This shell of a robot's wrist joint holds gear and motor on one axis, Z, and carries the neighbouring link square to it, on X; it sees 56 N m of torque and 75 N m of bending in wood dust, and 8,000 are needed a year. From the crossing of the axes, the 83 mm gear enters at Z -55 and seats at Z -23 with nine M3 screws and, at 220° from X, a 3 mm dowel on a 74 mm circle; a 26 x 5 mm bearing starts at Z -17, in front of it a 1 mm wave spring and a 23 mm shaft seal; the 50 mm stator starts at Z -11, and its cover lands at Z 11 with three M3 screws at 36 mm radius and an 8 mm brake bush at 33.5 mm. A 90 mm cap closes a plane through Z 30 that rises 21° toward X, and the link's 80.9 mm spigot ends at X 53.35, with ten radial M3 screws and, on the side toward -Z, a 4 mm clocking pin 4.25 mm further out, all under a 1.5 mm thick rubber band; cables pass between the two.

Stress hardly matters: in a 90 mm barrel with a 2.5 mm wall, 75 N m gives 75,000 / (π × 43.75² × 2.5) = 5 MPa, and two to three times that, up to about 15 MPa, at the edge of the cable window; A380 bears some 140 MPa in fatigue. What matters is making many seats in one thin shell, so it is die-cast in A380 and powder coated.

Three slides form the inside, from the gear's end, the cap's end and the side face. The barrel's walls have 1° to 1.3° of draft, so they thicken from about 2.5 mm at the rim's high side toward the web; some lugs have up to 2.5°.

A 4 mm web parts gear from motor. It carries the bearing's hub and a sleeve, about 3.5 mm thick at its mouth, that takes the stator's heat. Posts and lugs stand only where screws and brake pin need depth.

Seats have 0.4 mm of stock at their mouths, which draft raises to as much as 1 mm at their far ends, and are bored after casting. The side collar is turned to an 81 mm bore and 8.5 mm length, with countersunk screw holes. An 18 mm wide window behind it lets the cables through.

The part in build123d (millimetres):

```python
"""Small housing."""

import math
from dataclasses import dataclass
from functools import cache
from build123d import *

LEAD_IN = 0.5
PIN_GRIP = 0.02  # the hole for the gear's m6 dowel is reamed half so much under size
STOCK = 0.4  # left on castings for machining
CORE_DRAFT = 1.3
RIM_SLOPE = 21
NECK_TAPER = 1.5
BAND_T = 1.5
COLLAR_GAP = 3  # from a collar's end to the far side of its seam
SCREW_SINK = 0.2  # seam screws lie under the band
DOWEL_D = 4
LOCATOR_D = 3
LOCATOR_SEAT = LOCATOR_D - PIN_GRIP / 2
CORD_DEPTH = 1.15
PILOT_SEAL_RISE = 2.2
CLIP_ROOM = 4
TUBE_SEAL_W = 5
WEB_T = 4
SLEEVE_T = 3.5
POST_W, POST_THREAD = 6, 7
WINDOW_W, WINDOW_RISE = 18, 14  # cable window behind the side face
LEAD_NOTCH_W = 11
SHIELD_T = 3
BOARD_T = 1.6
EDGE_CLIP_INSET = 4
WAVE_T = 1
SHIM_T = 0.5
PIN_SHANK = 14
BUSH_D, BUSH_L = 8, 10  # ISO 3547
BRAKE_STROKE = 3
SPRING_FITTED = 6
PIN_HOLE_D, PIN_HOLE_DEPTH, BUSH_DEPTH = 6.2, PIN_SHANK - SHIELD_T + SPRING_FITTED, BUSH_L - SHIELD_T
CODE_RING_T = 1.5
READ_HEAD_T = 1
READ_GAP = 0.5
OUTPUT_HUB_T = 4.2
HUB_GAP = 0.5
HUB_TRAVEL = 0.3
PITCH = {2.5: 0.45, 3: 0.5, 4: 0.7, 5: 0.8, 6: 1, 8: 1.25}
CLEAR = {2.5: 2.9, 3: 3.4, 4: 4.5, 5: 5.5, 6: 6.6, 8: 9}
CIRCLIPS = {15: (14.3, 1, 2.2, 3.6), 16: (15.2, 1, 2.2, 3.7), 20: (19, 1.2, 2.6, 4), 25: (23.9, 1.2, 3, 4.4)}  # DIN 471 groove, thickness, width, lugs
COUNTERSUNK = 2.24  # ISO 10642 head over thread


@dataclass(eq=False)
class Size:
    """One size of joint module. Z runs along the joint toward the cap, X toward the side face; the origin is where they cross."""

    name: str
    d: float  # housing
    wall: float
    end: float  # to the output end
    seam: float
    side: float  # to the side face
    rim: float  # the sloping rim's height on the axis
    top: float  # cap
    cap_radius: float
    posts: int  # cap screws
    upper_spacer: float
    spigot: float  # pilot of a seam
    seam_screws: tuple  # count, thread, length
    gear: int  # catalogue size
    gear_d: float
    gear_pcd: float
    gear_screws: tuple
    gear_start: float
    gear_dowel: float
    gear_l: float
    race_d: float  # crossed rollers
    race_w: float
    cup_d: float  # flexspline
    cup_l: float
    spline_w: float
    gear_bore: float
    out_pcd: float
    out_screws: tuple
    out_floor: float
    tube_d: float  # centre tube
    track_d: float  # under its seal
    shaft_bore: float
    nose_d: float  # the rotor shaft in the wave generator
    flats: float
    tail_d: float  # the rotor shaft in the brake
    disc: tuple  # DIN 2093 series C: outside, bore, thickness, free and fitted height
    shim_d: float  # DIN 988
    bearing: tuple  # bore, outside, width
    seal_d: float
    seal_w: float
    tube_seal_d: float
    wave: tuple  # preload spring: waves, width, free height, newtons as fitted
    stator_d: float
    rotor_d: float
    stack: float
    overhang: float  # of the stack toward the gear, past the rotor's stop on the shaft
    rotor_wall: float  # magnets and yoke, where they overhang
    end_turns: float
    winding: tuple  # rated torque and current, peak torque, top speed at 48 V
    deck: float  # face for the end shield
    lower_spacer: float
    pillars: tuple  # angles of the board's dowels
    heat_wall: tuple  # angle and length; this size has none
    star_size: tuple  # hub radius, width of an arm's root, thickness
    pin_r: float
    brake_angle: float
    motor_head: float  # angle
    coil_heading: float  # the way the solenoid's leads leave it
    lead_angle: float  # motor leads
    notch_angle: float  # where the side link passes the board
    notch: tuple  # its width and depth, which let the plug through
    sockets: dict  # x, y of each socket's mouth, the way its plug comes out, and its kind
    torque: tuple  # rated, the less of the gear's average and the motor's at 80% efficiency; peak, within what the gear bears at start and stop
    speed: float

    def __post_init__(self):
        self.r = self.d / 2
        self.band_seat = self.d - 2 * BAND_T
        self.collar = self.seam - COLLAR_GAP
        self.spigot_bore = self.spigot - 4 * self.seam_screws[1]
        self.post_r = self.r - self.wall - 6.5
        self.post_start = 180 / self.posts
        self.board_r = self.post_r + 4
        self.deck_d = 2 * self.board_r + 1
        self.pillar_r = self.pin_r + 2.5  # outside the star's sweep
        self.shaft_d, self.bearing_d, self.bearing_w = self.bearing
        self.rotor_seat, self.hub_d = self.shaft_d + 4, self.bearing_d + 6
        self.shoulder_d, self.ledge_d = self.shaft_d + 2.5, self.bearing_d - 3  # each bears on one ring of a bearing only
        self.retainer_pcd, self.retainer_d = self.bearing_d + 10, self.bearing_d + 19
        self.pilot_groove, self.spline_groove = self.gear_bore - 2 * CORD_DEPTH, self.cup_d + 4  # inner diameters
        self.tube_seat = self.tube_d - 0.4
        self.wire_bore = max(self.tube_d - 8, 10)
        self.clip_seat = Rot(0, 0, self.notch_angle) * Pos(self.board_r - EDGE_CLIP_INSET, -self.notch[0] / 2)  # on the notch's far edge
        self.face = -self.end - self.seam  # heights along the axis from here on
        self.web = -self.end + self.gear_l
        self.pilot_seal = -self.end + PILOT_SEAL_RISE
        self.cam_top = self.web - 1
        self.cam = self.cam_top - self.spline_w
        self.cup = self.cam_top - self.cup_l
        self.nose_clip = self.cam - CIRCLIPS[self.nose_d][1]
        self.nose = self.cam - CLIP_ROOM + 0.7
        self.skirt = self.cam - CLIP_ROOM - TUBE_SEAL_W
        self.seal = self.web + 1
        self.front_bearing = self.web + 6
        self.hub_top = self.front_bearing + self.bearing_w
        self.rotor_stop = self.hub_top + 3
        self.motor = self.rotor_stop - self.overhang
        self.motor_top = self.motor + self.stack
        self.preload = self.front_bearing - WAVE_T
        self.shield_top = self.deck + SHIELD_T
        self.rear_bearing = self.shield_top - self.bearing_w
        self.star = self.shield_top + BRAKE_STROKE
        self.star_top = self.star + self.star_size[2]
        self.shim = self.star_top + 2 * self.disc[-1]
        self.clip = self.shim + SHIM_T
        self.clip_top = self.clip + CIRCLIPS[self.tail_d][1]
        self.motor_hub = self.clip_top + HUB_TRAVEL
        self.board = self.shield_top + self.lower_spacer
        self.board_top = self.board + BOARD_T
        self.code = self.board - READ_HEAD_T - READ_GAP - CODE_RING_T
        self.output_hub = self.code - OUTPUT_HUB_T
        self.shaft_top = self.output_hub - HUB_GAP
        self.cap_boss = self.board_top + self.upper_spacer


SMALL = Size(
    "Small", d=90, wall=2.5, end=55, seam=11.5, side=53.35, rim=30, top=57.5, cap_radius=8, posts=3, upper_spacer=11, spigot=81, seam_screws=(10, 3, 8),
    gear=17, gear_d=83, gear_pcd=74, gear_screws=(9, 3, 30), gear_start=0, gear_dowel=220, gear_l=32, race_d=64, race_w=12, cup_d=44, cup_l=26.5, spline_w=7,
    gear_bore=18, out_pcd=54, out_screws=(6, 4, 12), out_floor=5, tube_d=12, track_d=15, shaft_bore=13, nose_d=15, flats=14.2, tail_d=16,
    disc=(31.5, 16.3, 0.8, 1.85, 1.6), shim_d=22, bearing=(17, 26, 5), seal_d=23, seal_w=3, tube_seal_d=25, wave=(3, 1.2, 1.6, 45),
    stator_d=50, rotor_d=36, stack=17, overhang=2, rotor_wall=3.5, end_turns=3, winding=(0.54, 4, 1.7, 4100), deck=11, lower_spacer=21, pillars=(40, 248), heat_wall=None,
    star_size=(11.5, 6, 1.2), pin_r=33.5, brake_angle=100, motor_head=180, coil_heading=-5, lead_angle=272, notch_angle=-31, notch=(12, 10),
    sockets={"centre": (-20, 16.5, -40, "Micro-Fit 2x4"), "side": (29, 5, -90, "Micro-Fit 2x3"), "motor": (-21, -21, -35, "Micro-Fit 3")}, torque=(43, 56), speed=180)
ON = (Align.CENTER, Align.CENTER, Align.MIN)
UNDER = (Align.CENTER, Align.CENTER, Align.MAX)
CUT = Mode.SUBTRACT


def slope(degrees):
    return math.tan(math.radians(degrees))


def polar(r, degrees, z=0):
    return r * math.cos(math.radians(degrees)), r * math.sin(math.radians(degrees)), z


def spaced(count, start=0):
    return [start + 360 * k / count for k in range(count)]


def half_section(corners):
    """Half section of a round piece from corners (diameter, z); a third number is a chamfer, or if negative a radius."""
    with BuildSketch() as sketch:
        Polygon(*[(c[0] / 2, c[1]) for c in corners], align=None)
        for d, z, size in (c for c in corners if len(c) > 2):
            corner = sketch.vertices().sort_by_distance((d / 2, z, 0))[0]
            if size > 0:
                chamfer(corner, size)
            else:
                fillet(corner, -size)
    return Plane.XZ * sketch.face()


def turned(corners):
    with BuildPart() as piece:
        revolve(half_section(corners), Axis.Z)
    return piece.part


def lug(r0, r1, width, z0, z1, draft=CORE_DRAFT):
    """A round-ended rib along X from r0 to r1, of that width at z1 and wider by its draft at z0."""
    with BuildPart() as piece:
        with BuildSketch(Plane(((r0 + r1) / 2, 0, z0), x_dir=(1, 0, 0), z_dir=(0, 0, z1 - z0))):
            SlotCenterToCenter(abs(r1 - r0), width + 2 * abs(z1 - z0) * slope(draft))
        extrude(amount=abs(z1 - z0), taper=draft)
    return piece.part


def bolt_circle(pcd, angles, d, z0, z1):
    """Cuts holes from z0 up to z1 in the piece being built."""
    with Locations(*[polar(pcd / 2, a, z0) for a in angles]):
        Cylinder(d / 2, z1 - z0, align=ON, mode=CUT)


def radial(r, degrees, z):
    return Plane(polar(r, degrees, z), x_dir=(0, 0, 1), z_dir=polar(1, degrees)).location


def seam_screws(s, r):
    count = s.seam_screws[0]
    return [radial(r, a, s.collar / 2) for a in spaced(count, 180 / count)]


def collar_corners(s, z=0):
    """From the root of the band's seat, over the collar's end, into its bore."""
    return [(s.band_seat, z), (s.band_seat, z + s.collar, 0.3), (s.spigot, z + s.collar, LEAD_IN)]


def turn_collar(s, seam):
    """Cuts the band's seat, the end and the pilot bore on a cast collar."""
    waste = turned([(s.d + 2, 0), *collar_corners(s), (s.spigot, -0.5), (0, -0.5), (0, s.seam), (s.d + 2, s.seam)])
    add(seam * waste, mode=CUT)


def drill_collar(s, seam):
    """Cuts the countersunk holes and the clocking slot; the band hides them"""
    thread = s.seam_screws[1]
    with Locations(*[seam * at for at in seam_screws(s, s.band_seat / 2 + 1)]):
        Cylinder(CLEAR[thread] / 2, 5.7, align=UNDER, mode=CUT)
        mouth = COUNTERSUNK * thread / 2 + SCREW_SINK + 1
        Cone(1, mouth, mouth - 1, align=UNDER, mode=CUT)
    with Locations(seam * Pos(s.spigot / 2 + 1.5, 0, clock_slot_floor(s))):
        Box(7, DOWEL_D + 0.1, s.collar, align=ON, mode=CUT)


def clock_slot_floor(s):
    return s.collar / 2 - DOWEL_D / 2 - 0.5


def rim_plane(s, offset=0):
    return Plane((0, 0, s.rim), x_dir=(1, 0, slope(RIM_SLOPE)), z_dir=(-slope(RIM_SLOPE), 0, 1)).offset(offset)


def side_seam(side):
    return Plane((side, 0, 0), x_dir=(0, 0, -1), z_dir=(1, 0, 0)).location


def window_plane(x):
    return Plane((x, 0, WINDOW_RISE / 2), x_dir=(0, 0, 1), z_dir=(1, 0, 0))


def neck_blend(s, side):
    """Half of the blend between barrel and neck: tight in the crotch, wide on the flank."""
    sink, sections = 0.12, []
    neck = lambda x: s.r - NECK_TAPER * (1 - x / side)
    for degrees in range(0, 181, 5):
        up, across, _ = polar(1, degrees)
        point = lambda x, r: Vector(x, r * across, r * up)
        x = s.r
        for _ in range(20):
            x = math.sqrt(s.r**2 - (neck(x) * across) ** 2)
        r, leg = neck(x), 1.3 + (s.r - x) / 3
        toe = Vector(x, r) + Vector(-r * across**2, x).normalized() * min(leg, 0.9 * x)
        toe *= (s.r - sink) / math.hypot(toe.X, toe.Y * across)
        on_barrel, on_neck, root = point(toe.X, toe.Y), point(x + leg, neck(x + leg) - sink), point(x - 3 * abs(up), r - 3)
        sections.append(Wire([Edge.make_bezier(on_barrel, point(x, r), on_neck), Edge.make_line(on_neck, root), Edge.make_line(root, on_barrel)]))
    return Solid.make_loft(sections)


@cache
def housing_skin(s, side):
    blend = neck_blend(s, side)
    with BuildPart() as skin:
        with Locations((0, 0, -s.end - STOCK)):
            Cylinder(s.r, s.end + s.top, align=ON, rotation=(0, 0, 180))
        with Locations(side_seam(0)):
            Cone(s.r - NECK_TAPER, s.r, side, align=ON)
        add(blend)
        add(blend.mirror(Plane.XZ))
        with Locations(side_seam(side)):
            Cylinder(s.band_seat / 2 + STOCK, s.collar + STOCK, align=ON)
        split(bisect_by=rim_plane(s), keep=Keep.BOTTOM)
    return skin.part


def brake_lug_end(s):
    return s.pin_r if s.r - s.pin_r > 13 else s.r


@cache
def motor_room(s):
    """What the slide at the cap end forms: bearing hub, stator sleeve, posts and screw lugs"""
    taper = lambda height: 2 * height * slope(CORE_DRAFT)
    floor, deck, mouth = s.web + WEB_T, s.deck + STOCK, s.d - 2 * s.wall
    hub, sleeve, seat, under = s.hub_d, s.stator_d + 2 * SLEEVE_T, s.stator_d - 2 * STOCK, s.stator_d - 3
    count, thread, _ = s.gear_screws
    post = lug(s.post_r, s.r, POST_W, floor - 1, deck)
    screw_lug = lug(s.gear_pcd / 2, s.r, 2 * thread + 0.2, floor - 1, s.web + 2 * thread + 1, 2.5)
    pin_lug = lug(s.pin_r - 2, brake_lug_end(s), BUSH_D + 4, floor - 1, deck, 1.1)
    lead_notch = lug(s.stator_d / 2 - 2, s.stator_d / 2 + 6, LEAD_NOTCH_W, deck + 1, s.motor_top - 1, 3)
    with BuildPart() as room:
        revolve(half_section([
            (0, s.web - STOCK), (s.shaft_d + 2, s.web - STOCK), (s.shaft_d + 2.2, s.seal + STOCK), (s.seal_d - 1.4, s.seal + STOCK),
            (s.seal_d - 2 * STOCK, s.preload + STOCK), (s.bearing_d - 1.6, s.preload + STOCK), (s.bearing_d - 2 * STOCK, s.hub_top),
            (hub, s.hub_top), (hub + 1, floor, -1), (under - 1.2, floor, -1), (under, s.motor + STOCK), (seat - taper(s.deck - s.motor), s.motor + STOCK),
            (seat, deck), (sleeve, deck), (sleeve + taper(deck - floor), floor, -1.5), (mouth - taper(s.r - floor), floor, -1.5),
            (mouth + taper(s.top - s.r), s.top), (0, s.top)]), Axis.Z)
        with PolarLocations(0, s.posts, s.post_start):
            add(post, mode=CUT)
        with PolarLocations(0, count, s.gear_start):
            add(screw_lug, mode=CUT)
        add(pin_lug, rotation=(0, 0, s.brake_angle), mode=CUT)
        add(lead_notch, rotation=(0, 0, s.lead_angle))
        with Locations(polar(s.pin_r, s.brake_angle, deck)):
            Cone(PIN_HOLE_D / 2 - 0.9, PIN_HOLE_D / 2 - 0.1, PIN_HOLE_DEPTH, align=UNDER)
    return room.part


def gear_room(s):
    """What the slide at the output end forms; it also cores out the brake's lug."""
    mouth = s.gear_d - 2 * STOCK
    count, thread, _ = s.gear_screws
    lead = (thread - PITCH[thread]) / 2 - 0.15
    core = lug(s.pin_r - 2, min(brake_lug_end(s), s.gear_d / 2 - 6), BUSH_D - 2, s.web - STOCK - 0.5, s.deck - PIN_HOLE_DEPTH - WEB_T - 0.5, 2)
    with BuildPart() as room:
        revolve(half_section([(0, -s.end - STOCK), (mouth, -s.end - STOCK), (mouth - 2 * (s.web + s.end) * slope(1), s.web - STOCK, -1), (0, s.web - STOCK)]), Axis.Z)
        add(core, rotation=(0, 0, s.brake_angle))
        if thread > 4:
            with Locations(*[polar(s.gear_pcd / 2, a, s.web - STOCK) for a in spaced(count, s.gear_start)]):
                Cone(lead, lead - 0.45, 2 * thread - 1, align=ON)
    return room.part


@cache
def neck_room(s, side):
    """What the slide at the side face forms: a ribbed pocket down to the barrel's wall."""
    mouth, barrel, top = s.spigot / 2 - STOCK, s.r - s.wall + 2.5, side + s.collar + STOCK
    floor = round(math.sqrt(barrel**2 - (s.spigot / 2 - 3) ** 2))
    rib = lug(-s.r, s.r, 2.5, floor - 1, barrel - 2, 1.5)
    with BuildPart() as room:
        with Locations(side_seam(floor)):
            Cone(mouth - (top - floor) * slope(CORE_DRAFT), mouth, top - floor, align=ON)
        Cylinder(barrel, 2 * s.d, rotation=(0, 0, 180), mode=CUT)
        with Locations(*[side_seam(0) * Rot(0, 0, a) for a in (60, 90, 120)]):
            add(rib, mode=CUT)
    return room.part


def housing_casting(s, side):
    skin, rooms = housing_skin(s, side), [motor_room(s), gear_room(s), neck_room(s, side)]
    with BuildPart() as casting:
        add(skin)
        for room in rooms:
            add(room, mode=CUT)
    return casting.part


def gear_seat(s):
    return [(s.d + 2, -s.end), (s.gear_d, -s.end, LEAD_IN), (s.gear_d, s.web), (s.shaft_d, s.web)]


def stator_seat(s):
    return [(s.deck_d, s.deck + 1), (s.deck_d, s.deck), (s.stator_d, s.deck, LEAD_IN), (s.stator_d, s.motor), (s.stator_d - 3.4, s.motor)]


def hub_seats(s):
    return [(s.bearing_d + 2 * LEAD_IN + 1, s.hub_top + 0.5), (s.bearing_d, s.hub_top - LEAD_IN), (s.bearing_d, s.preload),
            (s.seal_d, s.preload, 0.3), (s.seal_d, s.seal), (s.shaft_d + 1, s.seal)]


s = SMALL
side = SMALL.side

casting = housing_casting(s, side)
count, thread, _ = s.gear_screws
with BuildPart() as piece:
    add(casting)
    revolve(half_section([(0, -s.end - 1), (s.d + 2, -s.end - 1), *gear_seat(s)[:-1], (0, s.web)]), Axis.Z, mode=CUT)
    for seat, core in ((stator_seat(s), s.hub_d + 2), (hub_seats(s), 0)):
        revolve(half_section([(core, seat[0][1]), *seat[:-1], (core, seat[-1][1])]), Axis.Z, mode=CUT)
    turn_collar(s, side_seam(side))
    drill_collar(s, side_seam(side))
    with BuildSketch(window_plane(s.r + 1)):
        SlotCenterToCenter(WINDOW_RISE, WINDOW_W)
    extrude(amount=-s.wall - 5, mode=CUT)
    bolt_circle(s.gear_pcd, spaced(count, s.gear_start), thread, s.web, s.web + 2 * thread + 2)
    bolt_circle(2 * s.post_r, spaced(s.posts, s.post_start), 3, s.deck - POST_THREAD, s.deck)
    bolt_circle(2 * s.post_r, spaced(s.posts, s.post_start), 2.5, s.deck - POST_THREAD - 2, s.deck)
    bolt_circle(s.gear_pcd, [s.gear_dowel], LOCATOR_SEAT, s.web, s.web + WEB_T + 1)
    for d, depth in ((BUSH_D, BUSH_DEPTH), (BUSH_D - 0.2, BUSH_DEPTH + 0.5), (PIN_HOLE_D, PIN_HOLE_DEPTH)):
        bolt_circle(2 * s.pin_r, [s.brake_angle], d, s.deck - depth, s.deck)
    with Locations(polar(s.pin_r, s.brake_angle, s.deck - BUSH_DEPTH - 0.5)):
        Cone(0, BUSH_D / 2 - 0.1, (BUSH_D / 2 - 0.1) * slope(31), align=UNDER, mode=CUT)

result = piece.part
```
